This housing is the robot wrist's last bending member and carries the tool's drive. Origin: where the bend axis y crosses the tool axis x; z is up.

- Bend reducer: 212 mm case on a seat at y = 40; 20 free holes on a 194 mm circle, the first straight ahead, for M8 x 65 screws with 52 mm grip
- Tool reducer: 148 mm carrier on a seat at x = 140; eight M10 on a 112 mm circle
- Bearing 75 x 16, from x = 100
- Trunnion: 100 mm spigot with O-ring, seated at y = −60; six M6 on an 86 mm circle
- Mitre gears, 70 mm across, round the origin, in oil
- Zeroing: 10 mm post at x = −114, from y = 43; M10 cartridge at (125, −61, −83), pointing back and 15° outward

Loads about y: 800 N m held, 2,300 N m peak. The fork leaves y = −100 to 106, and 128 mm behind the axis. Foundry spray; 400 a year.

Two crossing bores, an oil chamber and two bosses in one piece call for a casting. At 400 a year I sand cast it in A356, treated to T6, and bore the seats afterwards. Aluminium keeps the wrist light.

A barrel round y, up to 110 mm in radius, takes the bend reducer and the trunnion. A nose runs forward from it to the tool reducer. The barrel is hollow to 84 mm radius, which gives the gears room and holds the oil. M10 plugs above and below fill and drain it.

Only 17 of the reducer's 20 holes get a thread. The three at the front would break into the nose's bore. At peak torque each screw takes 2,300 / 0.097 / 17 = 1.4 kN of shear, which friction under an M8 can hold.

The trunnion's bore has a 30° lead-in, so that its O-ring isn't cut. The post's boss reaches 124 mm behind the axis and clears the fork by 4 mm.

The part in FreeCAD (millimetres):

```python
"""Swing housing."""

import math
import FreeCAD as App
import Part
from FreeCAD import Vector

X, Y, Z = Vector(1, 0, 0), Vector(0, 1, 0), Vector(0, 0, 1)
PITCH = {6: 1, 8: 1.25, 10: 1.5}  # metric coarse
LEAD_IN = 0.5  # chamfer on shaft ends, shoulders and bores
RING_LEAD_IN, LEAD_SLOPE = 1.5, math.tan(math.radians(30))  # at bores that an O-ring or a piston seal is pushed into
STOCK = 3  # machining stock on castings
PLUG_THREAD, PLUG_LENGTH, PLUG_BORE = 10, 8, 8.5  # taper plugs of oil and air passages


def spread(count, start=0):
    return [start + 360 * k / count for k in range(count)]


def ring(centre, side, up, radius, angles):
    return [centre + side * (radius * math.cos(math.radians(a))) + up * (radius * math.sin(math.radians(a))) for a in angles]


WRIST_GEAR_LENGTH, WRIST_GEAR_NOSE = 62, 10
WRIST_GEAR_CARRIER, WRIST_GEAR_CASE = 74, 106  # radii
WRIST_POSTS = 8
WRIST_POST_R = 56
WRIST_RING_R = 97
WRIST_RING_SCREWS = 20
TIGHT = 0.015
GAUGE_THREAD = 10
GAUGE_REACH = 24
GAUGE_STUD = 10
NOTCH_POST = (10, 90)  # diameter, length

A5_FAR, A6_FACE = 40, 140
A6_UNIT = App.Placement(Vector(A6_FACE, 0, 0), App.Rotation(Z, Vector(0, -1, 0), X, "ZXY"))
A5_GAUGE = Vector(-114, 128, 0)
A6_GAUGE_ANGLE, A6_GAUGE_LEAN, A6_GAUGE_BOSS = 144, 15, [(-16, -10), (10, -10, 10), (10, 10, 10), (-16, 10)]
A6_GAUGE_WAYS = [(24, 0, 60), (12, -GAUGE_REACH - 4, -GAUGE_STUD)]
A6_NOTCH = (A6_UNIT * App.Placement(Vector(0, 0, 0), App.Rotation(Z, A6_GAUGE_ANGLE))
            * App.Placement(Vector(WRIST_RING_R, 0, WRIST_GEAR_NOSE - 2), App.Rotation(X, 180)))
A6_GAUGE = (A6_NOTCH * App.Placement(Vector(0, 0, 0), App.Rotation(Y, A6_GAUGE_LEAN))
            * App.Placement(Vector(0, 0, GAUGE_REACH), App.Rotation()))
A5_POST_BOSS_Y = (6, A5_FAR + 3)
# half sections: radius, place along the axis, corner radius
SWING_BARREL = [(0, -92), (62, -92, 6), (98, -62, 50), (110, -15, 80), (110, A5_FAR + 3 + STOCK), (0, A5_FAR + 3 + STOCK)]
SWING_NOSE = [(0, 20), (78, 20), (86, 90, 60), (98, 122, 10), (98, A6_FACE + 4 + STOCK), (0, A6_FACE + 4 + STOCK)]
SWING_CAVITY = [(0, -38), (56, -38, 10), (84, -10, 30), (84, A5_FAR + 10), (0, A5_FAR + 10)]
PLUG_FLOOR = 60
A6_RACE = 100


def outline(corners):
    """A face in the xy plane inside a polygon whose corners may carry a radius."""
    points = [Vector(c[0], c[1], 0) for c in corners]
    bends = []
    for k, (p, corner) in enumerate(zip(points, corners)):
        if len(corner) < 3:
            bends.append((p,))
            continue
        a = (points[k - 1] - p).normalize()
        b = (points[(k + 1) % len(points)] - p).normalize()
        radius, half = corner[2], a.getAngle(b) / 2
        middle = (a + b).normalize()
        bends.append((p + a * (radius / math.tan(half)),
                      p + middle * (radius / math.sin(half) - radius),
                      p + b * (radius / math.tan(half))))
    edges = []
    for k, bend in enumerate(bends):
        if len(bend) == 3:
            edges.append(Part.Arc(*bend).toShape())
        start, end = bend[-1], bends[(k + 1) % len(bends)][0]
        if (end - start).Length > 1e-6:
            edges.append(Part.LineSegment(start, end).toShape())
    return Part.Face(Part.Wire(edges))


def rod(d, start, end, at, out):
    """A cylinder through a point, from one height along out to another."""
    return Part.makeCylinder(d / 2, end - start, at + out * start, out)


def seat(at, out, d, height, mouth=0, lead=LEAD_IN):
    """A milled round face or bore: its floor at a point, cleared to a height along out. mouth: the height at which a bore opens, with a lead-in of 30 degrees that is lead wide."""
    tools = [rod(d, 0, height, at, out)]
    if mouth:
        low, high = mouth - (lead + 0.1) / LEAD_SLOPE, mouth + 0.1 / LEAD_SLOPE
        tools.append(Part.makeCone(d / 2 - 0.1, d / 2 + lead + 0.1, high - low, at + out * low, out))
    return tools


def tapped(points, out, d, depth):
    """Blind tapped holes; a tap's drill goes three pitches deeper than its thread."""
    tools = []
    for p in points:
        tools.append(rod(d, -depth, 1, p, out))
        tools.append(rod(d - PITCH[d], -depth - 3 * PITCH[d], 0, p, out))
    return tools


def swing_casting():
    barrel = outline(SWING_BARREL).revolve(Vector(0, 0, 0), Y, 360)
    nose = outline([(along, r, *corner) for r, along, *corner in SWING_NOSE]).revolve(Vector(0, 0, 0), X, 360)
    post_boss = rod(20, *A5_POST_BOSS_Y, Vector(A5_GAUGE.x, 0, 0), Y)
    gauge_boss = outline(A6_GAUGE_BOSS).extrude(Vector(0, 0, -GAUGE_STUD)).transformed(A6_GAUGE.toMatrix())
    swing = barrel.fuse(nose).fuse(post_boss).fuse(gauge_boss).removeSplitter()
    for sizes in A6_GAUGE_WAYS:
        swing = swing.cut(rod(*sizes, A6_GAUGE.Base, A6_GAUGE_OUT))
    swing = swing.cut(outline(SWING_CAVITY).revolve(Vector(0, 0, 0), Y, 360))
    return swing.cut(rod(76, 0, 200, Vector(0, 0, 0), -Y))


A6_GAUGE_OUT = A6_GAUGE.Rotation.multVec(Z)

SWING_SEATS = [
    *seat(Vector(0, A5_FAR + 3, 0), Y, 226, 60),
    *seat(Vector(0, A5_FAR, 0), Y, 2 * WRIST_GEAR_CASE, 3, 3),
    *seat(Vector(0, -PLUG_FLOOR, 0), -Y, 100, 34, -SWING_BARREL[0][1] - PLUG_FLOOR, RING_LEAD_IN),
    *seat(Vector(A6_FACE + 4, 0, 0), X, 220, STOCK + 1),
    *seat(Vector(A6_FACE, 0, 0), X, 2 * WRIST_GEAR_CARRIER, 4, 4),
    *seat(Vector(A6_RACE, 0, 0), X, 75 - TIGHT, A6_FACE - A6_RACE, A6_FACE - A6_RACE),
    *seat(Vector(45, 0, 0), X, 71, A6_RACE - 45),
]

# screws: length less grip, and two pitches more
A5_CASE_POINTS = ring(Vector(0, A5_FAR, 0), X, Z, WRIST_RING_R, spread(WRIST_RING_SCREWS)[2:-1])
TRUNNION_POINTS = ring(Vector(0, -PLUG_FLOOR, 0), X, Z, 43, spread(6, 30))
WRIST_CARRIER_POINTS = ring(Vector(A6_FACE, 0, 0), Z, Y, WRIST_POST_R, spread(WRIST_POSTS, 22.5))
SWING_HOLES = [
    *tapped(A5_CASE_POINTS, Y, 8, 65 - 52 + 2 * PITCH[8]),
    *tapped(TRUNNION_POINTS, -Y, 6, 60 - 49 + 2 * PITCH[6]),
    *tapped(WRIST_CARRIER_POINTS, X, 10, 65 - 49 + 2 * PITCH[10]),
]

# oil passages, whose mouths are tapped for taper plugs sunk by 2
for side in (1, -1):
    mouth = Vector(0, 10, side * 110)
    SWING_HOLES.append(rod(PLUG_THREAD, -(2 + PLUG_LENGTH + 4), 1, mouth, Z * side))
    SWING_HOLES.append(rod(PLUG_BORE, -(2 + 26), 1, mouth, Z * side))

# the reamed hole for the notch post, whose face stands so proud of the casting
proud = A5_GAUGE.y - GAUGE_REACH - A5_POST_BOSS_Y[1]
SWING_HOLES.append(rod(NOTCH_POST[0], -(NOTCH_POST[1] - proud + 4), 1, Vector(A5_GAUGE.x, A5_POST_BOSS_Y[1], 0), Y))
SWING_HOLES.append(rod(GAUGE_THREAD, -GAUGE_STUD, 1, A6_GAUGE.Base, A6_GAUGE_OUT))

piece = swing_casting()
for tool in SWING_SEATS + SWING_HOLES:
    piece = piece.cut(tool)

result = piece.removeSplitter()
Part.show(result)
```
